A motion sensor board sits on the foot of a prosthetic leg, in a space that rain and grit can reach. It is to be potted in soft polyurethane gel, and needs something to hold board and gel.

The board is 1 mm thick. From its datum its edges lie at x ±13, y -9 and y 13, with 2 mm corners. M2 screws pass through it at (-9.5, 9.5) and (9.5, -5.5) into the flat metal below, which is 35 mm wide in y, from -17.5 to 17.5. A plug on the edge at y -9 needs 6 mm beyond that edge. Its four thin wires leave toward -y at x 1. Parts and plug reach 4.1 mm above the board's underside.

There is no load but the screws and the shocks of walking. Temperatures run from -10 to 50 °C. We build 800 a year.

This is an open tray that the gel fills from above. At 800 a year a simple two-part mould pays, and PC-ABS is tough enough for the shocks.

The inside follows the board with 0.2 mm of play and runs on 6 mm past the plug's edge, so the plug is potted too. That makes 26.4 x 28.4 mm. With 1 mm walls the cup stays inside the 35 mm of metal.

It is 4.6 mm deep, which puts 0.5 mm of gel over the tallest parts. The floor is 1.2 mm thick and carries the board flat. Two 2.4 mm holes in it let the board's own screws clamp the cup as well, so it needs no fixings.

The wires leave through a notch 4.5 mm wide. It starts 0.4 mm above the board, so the wall below dams only the first 1.4 mm of the gel's 4.6 mm. Before the gel is poured, the notch must be filled to the rim, round each wire, with non-sag polyurethane sealant, and this must set. Otherwise the gel runs out there and leaves the parts bare. All walls have 1.2° of draft toward the open side.

The model, in CadQuery:

```python
"""Inertial cup."""

import cadquery as cq

DRAFT = 1.2
BOARD_T = 1
BOARD_HOLE = 2.2
INERTIAL_BOARD = ((-13, -9, 13, 13), 2, [(-9.5, 9.5), (9.5, -5.5)])
INERTIAL_SOCKET_X = 1
POT_WALL = 1
POT_FLOOR = 1.2
POT_PLAY = 0.2
POT_PLUG_ROOM = 6
POT_DEPTH = 4.6
POT_NOTCH = 4.5

INERTIAL_POT = (INERTIAL_BOARD, (0, -POT_PLUG_ROOM, 0, 0), [(INERTIAL_SOCKET_X, INERTIAL_BOARD[0][1] - POT_PLUG_ROOM - POT_WALL)])


def pot_plan(pot, grow, z):
    (corners, radius, _), room, _ = pot
    x0, y0, x1, y1 = (a + b for a, b in zip(corners, room))
    plan = (
        cq.Sketch()
        .rect(x1 - x0 + 2 * grow, y1 - y0 + 2 * grow)
        .vertices()
        .fillet(radius + grow)
        .reset()
    )
    return cq.Workplane("XY", origin=((x0 + x1) / 2, (y0 + y1) / 2, z)).placeSketch(plan)


pot = INERTIAL_POT

cup = pot_plan(pot, POT_PLAY + POT_WALL, -POT_FLOOR).extrude(POT_FLOOR + POT_DEPTH, taper=-DRAFT)
cup = cup.cut(pot_plan(pot, POT_PLAY, 0).extrude(POT_DEPTH, taper=-DRAFT))

bores = (
    cq.Workplane("XY", origin=(0, 0, -POT_FLOOR))
    .pushPoints(pot[0][2])
    .circle((BOARD_HOLE + 0.2) / 2)
    .extrude(POT_FLOOR)
)
notches = (
    cq.Workplane("XY", origin=(0, 0, BOARD_T + 0.4))
    .pushPoints(pot[2])
    .rect(POT_NOTCH, POT_NOTCH)
    .extrude(POT_DEPTH)
)

result = cup.cut(bores).cut(notches)
```
